In a pipetting head, this plate drives 96 pistons up and down with up to 900 N. The pistons hang in a retainer below it, their heads 0.8 mm proud of its top; a 2 mm silicone sheet over them must be squeezed by 0.3 mm. The datum is the screw axis at the retainer's top. The retainer has M3 threads at (±36, ±18) and (0, ±27). The drive screw's M6 end reaches 8 mm into the plate. Four flanged ball bushings, 15 mm in diameter, go at (±61, ±27), with M3 screws 12 mm to the front and rear of each. M4 adjusting screws at (±45, ±37.5) push the tip stripper and may take most of the force. A sensor flag needs M3 threads in a rear face at y 43, at x -22 and -15, 5.5 mm up. Two arms stand 144 mm apart. At the top of travel 17 mm is free above the retainer, of which the bushings' flanges take 5. We build 300 a year.

The awkward demand is an even squeeze on a soft sheet. Six posts, 5.8 mm in diameter and 2.5 mm high, stand round the retainer's screws. They bottom on the retainer, so the gap no longer depends on tightening: 2.5 - 0.8 leaves 1.7 mm for a 2 mm sheet. The posts also locate the sheet.

The plate is milled from 6061-T6, 142 × 86 mm, which leaves 1 mm to each arm. Above the posts it is 8.5 mm thick, 11 mm in all, within the 12 mm available. With all 900 N at the adjusters, 450 N × 45 mm bends a middle section with 68 mm of metal left: about 25 MPa.

The M6 thread runs through the 8.5 mm, so the screw's 8 mm end stays off the sheet. The four 15 mm bushing seats are bored in one set-up to keep the guides in pitch. The M3 heads are sunk 3.5 mm.

CAD program (build123d, mm):

```python
"""Drive plate."""

import math
from typing import NamedTuple
from build123d import *

UP = (0, 0, 1)
DOWN = (0, 0, -1)
LEFT = (-1, 0, 0)
FRONT = (0, -1, 0)
BACK = (0, 1, 0)
SIDES = (-1, 1)
STANDING = (Align.CENTER, Align.CENTER, Align.MIN)
HANGING = (Align.CENTER, Align.CENTER, Align.MAX)


def corners(x, y):
    return [(i * x, j * y) for i in SIDES for j in SIDES]


def facing(out, points, along=None):
    """Places at the points, with Z along out and X along along."""
    return [Plane(p, x_dir=along, z_dir=out).location for p in points]


TIP_BOX_H = 59
TIP_COLLAR_H = 7.5
FACE_Y, FACE_T = 75, 2
COLUMN_T = 12
COLUMN_FRONT = FACE_Y + FACE_T
COLUMN_BACK = COLUMN_FRONT + COLUMN_T
SEAT_WINDOW, SEAT_OVERRUN = 6, 1.5  # for a flag on the head's lift, not on this plate
RAIL_SEAT = 1
LIFT_BLOCK_H = 16
LIFT_RAIL_Y = COLUMN_BACK - RAIL_SEAT
BRIDGE_Y = LIFT_RAIL_Y + LIFT_BLOCK_H
SHROUD_Z = 260
STRIPPER_T = 4
HEAD_D = 86
BLOCK_Z = SHROUD_Z + 2 * STRIPPER_T
BLOCK_H = 64
BLOCK_TOP = BLOCK_Z + BLOCK_H
NOZZLE_L = 25.5
SEAL_PLATE_T = 3
FIELD_SCREWS = [*corners(36, 18), (0, -27), (0, 27)]
BLOW_OUT = 1
DRAWN = 16
EJECT, EJECT_EARLY = 29, 8  # the tip stripper's travel, and how much of it is done when the pistons' blow-out ends
PACK_DROP = EJECT - EJECT_EARLY + BLOW_OUT + DRAWN
PACK_Z = BLOCK_TOP + SEAL_PLATE_T + 4 + PACK_DROP
PACK_L, KEEPER_T, DRIVE_T = 142, 5, 11
PAD_POST_H = 2.5
PAD_POST_D = 5.8
DRIVE_Z = PACK_Z + KEEPER_T
GUIDES = corners(61, 27)
BUSHING_D = 15
BUSHING_EARS = 12
RODS = corners(45, 37.5)
DECK_T = 20
DECK_Z = 92
DECK_TOP = DECK_Z + DECK_T
DECK_TRAVEL = 270
CHANNEL_H = 9
CHANNEL_TOP = DECK_Z + CHANNEL_H
FLAG_T = 1
FLAG_REACH = 24
FLAG_HOLES = [(0, 8), (0, 15)]
TIP_Z = BLOCK_Z - NOZZLE_L
RACKED_Z = DECK_TOP + TIP_BOX_H + TIP_COLLAR_H
BLOCK_AT, SEAL_PLATE_AT, KEEPER_AT, DRIVE_AT = (Pos(0, 0, z) for z in (BLOCK_Z, BLOCK_TOP, PACK_Z, DRIVE_Z))
LIFT_HOME_X = 20
LIFT_HOME_Z = 410
PISTON_HOME_X = -30
DECK_HOME_Y = -37.5
SEAT_SENSOR_X, SEAT_SENSOR_Z = -10, 330
SEAT_FLAG_Z = SEAT_SENSOR_Z + TIP_Z - RACKED_Z + SEAT_OVERRUN - SEAT_WINDOW / 2
FLAGS_AT = [
    *facing(FRONT, [(LIFT_HOME_X, BRIDGE_Y, LIFT_HOME_Z + 1 - FLAG_REACH)], UP),
    *facing(BACK, [(PISTON_HOME_X, HEAD_D / 2, DRIVE_Z + DRIVE_T / 2)], UP),
    *facing(DOWN, [(DECK_TRAVEL - 1 + FLAG_REACH, DECK_HOME_Y, CHANNEL_TOP)], LEFT)]
SEAT_FLAG_AT = facing(FRONT, [(SEAT_SENSOR_X, BRIDGE_Y, SEAT_FLAG_Z)], UP)[0]
PITCH = {2.5: 0.45, 3: 0.5, 4: 0.7, 5: 0.8, 6: 1}
CLEARANCE = {2.5: 2.7, 3: 3.4, 4: 4.5, 5: 5.5, 6: 6.6}
CAP_HEAD = {2.5: 4.5, 3: 5.5, 4: 7, 5: 8.5, 6: 10}
CAP, BUTTON, FLUSH = "ISO4762", "ISO7380", "ISO7046"
HEADS = {CAP: "Cap", BUTTON: "Button", FLUSH: "Countersunk"}
LEAD_IN = 0.3


class Screws(NamedTuple):
    """A set of like screws. Each place is the mouth of a tapped hole; the head bears grip further out."""
    standard: str
    d: int
    length: int
    grip: float
    places: list

    @property
    def size(self):
        return f"{self.standard} M{self.d}x{self.length}"

    @property
    def name(self):
        return f"{HEADS[self.standard]} screw M{self.d}x{self.length}"


def on(places, points, z=0):
    """The points (x, y) at height z in each of the places."""
    return [place * Pos(x, y, z) for place in places for x, y in points]


KEEPER_SCREWS = Screws(CAP, 3, 12, 7.5, on([DRIVE_AT], FIELD_SCREWS))
BUSHING_SCREWS = Screws(CAP, 3, 8, 1.9, on([DRIVE_AT], [(x, y + s * BUSHING_EARS) for x, y in GUIDES for s in SIDES], DRIVE_T))
FLAG_SCREWS = [Screws(BUTTON, 3, 6, FLAG_T, on([place], FLAG_HOLES)) for place in (*FLAGS_AT, SEAT_FLAG_AT)]


def within(at, places):
    """The places as the piece that stands at at sees them."""
    return [at.inverse() * place for place in places]


def boss(d, z0, z1, points=((0, 0),), mode=Mode.ADD):
    with Locations(*[(x, y, z0) for x, y in points]):
        Cylinder(d / 2, z1 - z0, align=STANDING, mode=mode)


def bore(d, z0, z1, points=((0, 0),)):
    boss(d, z0, z1, points, Mode.SUBTRACT)


def lead_ins(d, z, points=((0, 0),), out=UP, mouth=0, angle=45):
    """A cone at that angle to the axis in the mouth of each hole; the mouths lie at height z and open toward out."""
    mouth = mouth or d + 2 * LEAD_IN
    with Locations(*facing(out, [(x, y, z) for x, y in points])):
        Cone(d / 2, mouth / 2, (mouth - d) / 2 / math.tan(math.radians(angle)), align=HANGING, mode=Mode.SUBTRACT)


def clearance_holes(at, *sets, sunk=0):
    """Holes for the screws' shanks, with counterbores that reach sunk out from under the heads."""
    for s in sets:
        with Locations(*within(at, s.places)):
            bore(CLEARANCE[s.d], 0, s.grip)
            if sunk:
                bore(CAP_HEAD[s.d] + 0.5 + 0.5 * (s.d > 3), s.grip, s.grip + sunk)


def tapped_holes(at, *sets, through=0):
    """Threads through a wall of that thickness, or blind: tapped 1.6 pitches past the tip and drilled as much again."""
    for s in sets:
        run_out = round(1.6 * PITCH[s.d], 1)
        depth = through or s.length - s.grip + run_out
        with Locations(*within(at, s.places)):
            bore(s.d, -depth, 0)
            if not through:
                bore(s.d - PITCH[s.d], -depth - run_out, -depth)


with BuildPart() as p:
    with BuildSketch(Plane.XY.offset(PAD_POST_H)):
        RectangleRounded(PACK_L, HEAD_D, 3)
    extrude(amount=DRIVE_T - PAD_POST_H)
    boss(PAD_POST_D, 0, PAD_POST_H, FIELD_SCREWS)  # the posts place the pad and set its squeeze
    bore(BUSHING_D, 0, DRIVE_T, GUIDES)
    lead_ins(BUSHING_D, DRIVE_T, GUIDES)
    bore(6, 0, DRIVE_T)  # M6 for the end of the ball screw
    bore(4, 0, DRIVE_T, RODS)  # M4 for the ejector adjusters
    clearance_holes(DRIVE_AT, KEEPER_SCREWS, sunk=DRIVE_T)
    tapped_holes(DRIVE_AT, BUSHING_SCREWS, through=DRIVE_T)
    tapped_holes(DRIVE_AT, FLAG_SCREWS[1])

result = p.part
```
